This is the left long member of a router's welded bed. It carries one rail of the moving gantry and the table's left border. x is measured left from the machine's middle, y from the bed's front, z from the floor.

- Top at z 600. Three legs meet the underside at z 400, at y 320, 1825 and 3330.
- Cross tubes are welded to the inner face at x 855. A rail bar (z 465 to 535) and a ledge (z 580 to 600) are welded to the outer face at x 1055.
- End plates fill y 0 to 8 and 3642 to 3650.
- M6 table screws enter from above at x 918.75, y 188 to 2988 every 400, then 3236 and 3590.
- M6 edge screws enter at x 1035, y 25 to 3625 every 300.
- Loads: 2.4 kN travelling along the rail, about 130 mm outside the member's middle, and 2.5 kN spread from the table.
- The bed is stress relieved after welding. 100 a year.

The neighbours fix a 200 x 200 mm envelope, 3634 mm long. Since the rail's load acts outside the middle, the member is twisted as well as bent, and a closed section suits that best. I use standard S235 square tube with an 8 mm wall, sawn to length.

Between two legs, 1505 mm apart, 2.4 kN bends it 2400 x 1505³ / (48 x 210,000 x 37.8 million) = 0.02 mm.

The wall also takes the table's screws: 8 mm is eight turns of an M6 thread, so no nuts or inserts are needed. The ten field threads and thirteen edge threads are cut in a jig once the bed is welded, because weld shrinkage would move them.

The end plates close the tube. A 6.5 mm hole in the underside, midway between the front and middle legs, lets gas out during welding and stress relief. Chips cannot fall into it there.

The model, in CadQuery:

```python
"""Left side beam. x = 0 and z = 0 lie in the tube's middle, 955 left of the machine's middle and 500 above the floor; x points right here. y = 0 is the bed's front."""

import cadquery as cq

BOTH = (1, -1)


def row(first, pitch, count):
    return [first + k * pitch for k in range(count)]


def centred(pitch, count):
    return row(-pitch * (count - 1) / 2, pitch, count)


WORK_FRONT = 88  # the spindle's axis at the front end of Y
BED_W = 2110
BED_L = 3650
SIDE_TUBE, SIDE_WALL = 200, 8
SIDE_X = (BED_W - SIDE_TUBE) / 2
FACE_T = 8
CROSS_Y = row(WORK_FRONT + 100, 400, 9)
VENT_D = 6.5  # every closed tube of the bed is vented for welding and stress relief
LEG_Y = (320, 1825, 3330)
BAY_Y = [(a + b) / 2 for a, b in zip(LEG_Y, LEG_Y[1:])]
TABLE_W = 2200
PLATE_W = 2044
GROOVE_PITCH = 37.5
GROOVES = 12
FIELD_PITCH, FIELD_L = (GROOVES + 1) * GROOVE_PITCH, WORK_FRONT + 1500
FIELD_X = centred(FIELD_PITCH, 4)
FIELD_SCREW_X = 5 * GROOVE_PITCH
TABLE_SCREW_X = sorted(x + s * FIELD_SCREW_X for x in FIELD_X for s in BOTH)
REAR_Y = 2 * FIELD_L
REAR_CORNER_Y = (REAR_Y + 60, BED_L - 60)
EDGE_SLOTS = centred(26, 3)
EDGE_X = (TABLE_W + PLATE_W) / 4
EDGE_SCREW_Y = centred(300, 13)


def tube_radius(wall):
    return 1.5 * wall


def bar(w, h, r, y0, y1):
    """Bar along y with rounded long edges."""
    return (
        cq.Workplane("XZ", origin=(0, y0, 0))
        .rect(w, h)
        .extrude(y0 - y1)
        .edges("|Y")
        .fillet(r)
    )


def tube(w, h, wall, y0, y1):
    """EN 10210 hollow section."""
    r = tube_radius(wall)
    return bar(w, h, r, y0, y1).cut(bar(w - 2 * wall, h - 2 * wall, r - wall, y0, y1))


def side_beam_holes():
    field_y = [*CROSS_Y[:-1], *REAR_CORNER_Y]
    return [(SIDE_X - TABLE_SCREW_X[-1], y) for y in field_y] + [
        (SIDE_X - EDGE_X - EDGE_SLOTS[0], BED_L / 2 + y) for y in EDGE_SCREW_Y
    ]


beam = tube(SIDE_TUBE, SIDE_TUBE, SIDE_WALL, FACE_T, BED_L - FACE_T)

screw_holes = (
    cq.Workplane("XY", origin=(0, 0, SIDE_TUBE / 2))
    .pushPoints(side_beam_holes())
    .circle(6 / 2)
    .extrude(-SIDE_WALL)
)
vent = (
    cq.Workplane("XY", origin=(0, BAY_Y[0], -SIDE_TUBE / 2))
    .circle(VENT_D / 2)
    .extrude(SIDE_WALL)
)

result = beam.cut(screw_holes).cut(vent)
```
